- Datum: a rover's steering axis on its base plate's top; y inboard, z up.
- The steering motor lies along y at x = 55, z = 22. It is 37 mm across and ends at y = 120. It needs protection from sand, rain and stones.
- It leaves the gear cover through that cover's end wall at y = 51. The opening there is 38 mm wide and runs down to the base plate; it must be closed too. The cover's flange, 5 mm high, lies along its foot.
- The end wall has two 2.3 mm holes for tapping screws, 27 mm from the motor's axis: one above, one towards the steering axis.
- The motor's lead comes out at its back, with a 6.5 mm plug already fitted.
- Limits: a chassis plate at y = 135, and a bogie foot up to z = 2 that ends at x = 40, between y = 64 and 84.
- No load but knocks; six a year.

A plain cup over the motor covers most of the job. Its bore is 38 mm, half a millimetre clear all round, with a 2 mm wall. It is 76 mm long and ends at y = 127, 8 mm short of the chassis plate. Inside, 5 mm stay free behind the motor for its lead.

The opening under the motor needs more than a round cup. At the mouth a 3 mm thick skirt, 37.4 mm wide, reaches down to the base plate and closes the slot's foot. A wider lip laps over the slot's sides and stops just above the cover's flange.

Two ears with 3.2 mm holes take the tapping screws. Near the closed end a 7 mm hole, on the upper side towards the steering axis, passes the plug; silicone then seals it round the lead.

Printed in PA12 powder, cup, skirt and ears are one piece without a mould, and the nylon doesn't chip. A second raised band round the cup has no function.

The model, in FreeCAD:

```python
"""Right motor shroud. Origin: the motor's axis, at the cover's end wall; z inboard, x down, y towards the steering axis."""

import math
import FreeCAD as App
import Part
from FreeCAD import Vector

BASE_Z = 234
BASE_T = 10
BASE_TOP = BASE_Z + BASE_T
WORM_Z = 266
STEER_MOTOR_D = 37
COVER_W = 102
COVER_FLANGE = 5
SHROUD_D, SHROUD_END, SHROUD_EAR = 42, 127, 27
HEAD_PLUG = (6.5, 40)
Z = Vector(0, 0, 1)


def polar(r, angle, z=0):
    return Vector(r * math.cos(math.radians(angle)), r * math.sin(math.radians(angle)), z)


def half_section(steps):
    """The section of a turned piece from its corners (diameter, z)."""
    points = [Vector(d / 2, 0, z) for d, z in steps]
    return Part.Face(Part.makePolygon(points + points[:1]))


def ear(angle, r=4.5, thickness=3):
    """A round-ended ear, reaching out from the shroud's wall."""
    inner = SHROUD_EAR - 8
    a, b = Vector(inner, -r, 0), Vector(SHROUD_EAR, -r, 0)
    c, d = Vector(SHROUD_EAR, r, 0), Vector(inner, r, 0)
    profile = Part.Wire([
        Part.LineSegment(a, b).toShape(),
        Part.Arc(b, Vector(SHROUD_EAR + r, 0, 0), c).toShape(),
        Part.LineSegment(c, d).toShape(),
        Part.LineSegment(d, a).toShape(),
    ])
    return Part.Face(profile).extrude(Z * thickness).rotated(Vector(0, 0, 0), Z, angle)


SHROUD_EARS = (90, 180)
SHROUD_L = SHROUD_END - COVER_W / 2

bore, band = STEER_MOTOR_D + 1, SHROUD_D + 1.5
lead_in = 1

section = half_section([
    (0, 0), (band, 0), (band, 3), (SHROUD_D, 3),
    (SHROUD_D, 48), (band, 48), (band, 54), (SHROUD_D, 54),
    (SHROUD_D, SHROUD_L - lead_in), (SHROUD_D - 2 * lead_in, SHROUD_L), (0, SHROUD_L),
])
body = section.revolve(Vector(0, 0, 0), Z, 360)

width = bore - 0.6
foot = Part.makeBox(WORM_Z - BASE_TOP, width, 3, Vector(0, -width / 2, 0))
width = band - 1
shoulder = Part.makeBox(WORM_Z - BASE_TOP - COVER_FLANGE - 0.3, width, 3, Vector(0, -width / 2, 0))

shroud = body.multiFuse([foot, shoulder] + [ear(angle) for angle in SHROUD_EARS]).removeSplitter()

shroud = shroud.cut(Part.makeCylinder(bore / 2, SHROUD_L - 2))
for angle in SHROUD_EARS:
    shroud = shroud.cut(Part.makeCylinder(3.2 / 2, 3, polar(SHROUD_EAR, angle)))
# passes the plug, and is then shut with silicone
outlet = Part.makeCylinder((HEAD_PLUG[0] + 0.5) / 2, 5, polar(SHROUD_D / 2 + 1, 135, SHROUD_L - 5.7), polar(-1, 135))
shroud = shroud.cut(outlet)

result = shroud.removeSplitter()
Part.show(result)
```
